This hollow shaft is the fast rotor in the two largest joints of a robot arm; 200 are needed a year. Distances run forward from the front face of the rear ball bearing.

- Rear bearing 6812 (60 x 78 x 10): -10 to 0, locates the rotor both ways.
- Brake hub, bore 56: -35 to -10, clamps that bearing's inner ring.
- Encoder ring, bore 56, removable: -39 to -35.
- Magnet ring, bore 66, fitted from the rear: 15.4 to 46.6.
- Front bearing 6812: 67 to 77.
- Lip seal on 60: 80 to 87.
- Wave generator, bore 56, fitted from the front: 114 to 135.
- Lip seal on 56: 136.5 to 143.5.

A 46 mm tube stands still or turns slowly inside. Motor torque peaks at 22.5 N m, the brake holds 18 N m, and speed reaches 2,150 rpm. The seals run in grease.

Everything slides on from one end or the other, so the diameters step down from a collar in the middle. The collar is 69 mm across and 3 mm wide and stops the magnet ring, which is bonded on a 65.94 mm seat.

Torque hardly matters: 22.5 N m on the 56/50 mm section gives about 2 MPa. The 50 mm bore is set by the tube, with 2 mm free all round.

I turn the shaft from 42CrMo4 tube. The 60 mm seal runs at π x 0.06 x 2,150 / 60 = 6.8 m/s, so both seal lands are induction hardened to 55 HRC, and lands, journals and seats are ground in line.

Wave generator and brake hub press onto 56.08 mm seats. The front seal land is 55.9 mm, so the wave generator passes it without scratching. The tail is 55.98 mm, so the encoder ring slides off. Both 56.08 mm seats have a 1 mm taper. The rear journal is 9.5 mm long, under the bearing's 10, so the brake hub clamps the ring and not the shaft.

The 56 mm seal comes on blind, already pressed into the joint's output. Its free lip is about 1 mm under the shaft's size, so it could catch and fold on a plain 0.4 mm chamfer, which comes down only to 55.1 mm. The front end therefore has a 30° lead-in from 55.9 down to 52 mm, 1.95 / tan 30° = 3.4 mm long; it begins at 140.1, and the lip runs behind it, at 137.5 to 139.3.

If the 60 mm seal's land had the 60.01 mm of the front bearing's press seat, the bearing would score it on the way to its place. From 78 to 114 the shaft is ground to 59.95 mm, which the bearing passes clear and the seal accepts; a 1 mm taper leads up to the seat. This seal goes on in plain sight, so a thin fitting sleeve takes its lip over the land's front edge, where the chamfer comes down only to 59.15 mm.

The part in FreeCAD (millimetres):

```python
"""Rotor shaft 58. z runs forward; the brief's datum, the front face of the rear bearing, is at z = -108."""

import math
import FreeCAD as App
import Part
from FreeCAD import Vector

GAP = 0.5  # half the width of a turning seam
FIT = 0.05
CLOSE = 0.01
TIGHT = 0.04
BOND = 0.03


class LARGE:
    width, brim, foot, teeth = 36, 3, 12, 30
    bore, nose, journal, bearing_width, seal = 25, 28, 30, 10, 7
    seat, stack, brake = 33, 52, 24


SPIGOT = 3
LIP = 2
LEAD_IN = 1
RING_WIDTH = 4

s = LARGE

# the stations along the cartridge
s.z_brim = -s.width - s.brim
s.z_foot = s.z_brim - s.foot
s.z_nose = s.z_brim + s.width / 2
s.z_front = s.z_nose - s.seal - LIP
s.z_case = s.z_foot - s.stack - 2 - SPIGOT
s.z_brake = s.z_case - s.bearing_width
s.z_back = s.z_brake - s.brake
s.z_disc = GAP + s.teeth
s.z_wave = round(s.teeth / 5)


def broken(points, edge):
    """An outline with a chamfer on each square outside corner."""
    turn = math.copysign(1, sum(a[0] * b[1] - a[1] * b[0] for a, b in zip(points, points[1:] + points[:1])))
    out = []
    for before, here, after in zip(points[-1:] + points[:-1], points, points[1:] + points[:1]):
        a, b = Vector(*before, 0) - Vector(*here, 0), Vector(*after, 0) - Vector(*here, 0)
        size = min(edge, 0.4 * a.Length, 0.4 * b.Length)
        if edge and here[0] > 0 and turn * b.cross(a).z / (a.Length * b.Length) > 0.95:
            out += [(here[0] + v.x / v.Length * size, here[1] + v.y / v.Length * size) for v in (a, b)]
        else:
            out.append(here)
    return out


def turned(points, edge=0.0):
    """Revolves an outline of (radius, z) about the z axis, its outside corners chamfered by edge."""
    outline = [Vector(r, 0, z) for r, z in broken(points, edge)]
    face = Part.Face(Part.makePolygon(outline + outline[:1]))
    return face.revolve(Vector(0, 0, 0), Vector(0, 0, 1), 360)


def rotor_shaft_outline(s):
    """Both ends are under the press seats' size: the wave generator passes clear over the nose seal's land, and the encoder ring slides on the tail."""
    front, rear, land, journal = s.z_front - 1 - s.bearing_width, s.z_case, s.z_disc - 2, s.journal + 0.005
    collar, ring = s.z_foot - s.stack / 5, s.z_back - 1
    nose, tail = land + s.seal, ring - RING_WIDTH
    tip, clear = s.bore + 1, s.journal - FIT / 2  # the small end of the nose seal's lead-in; the motor seal's land, which the front bearing passes clear
    lead = nose - (s.nose - FIT - tip) / math.tan(math.radians(30))
    return [(s.bore, nose), (tip, nose), (s.nose - FIT, lead), (s.nose - FIT, land), (s.nose + TIGHT, land - LEAD_IN),
            (s.nose + TIGHT, s.z_wave), (clear, s.z_wave), (clear, s.z_front), (journal, s.z_front - LEAD_IN), (journal, front), (s.seat, front), (s.seat, collar + 3),
            (s.seat + 1.5, collar + 3), (s.seat + 1.5, collar), (s.seat - BOND, collar), (s.seat - BOND, rear), (journal, rear), (journal, s.z_brake + 0.5),
            (s.nose + TIGHT, s.z_brake + 0.5), (s.nose + TIGHT, ring + LEAD_IN), (s.nose - CLOSE, ring), (s.nose - CLOSE, tail), (s.bore, tail)]


result = turned(rotor_shaft_outline(s), 0.4)
Part.show(result)
```
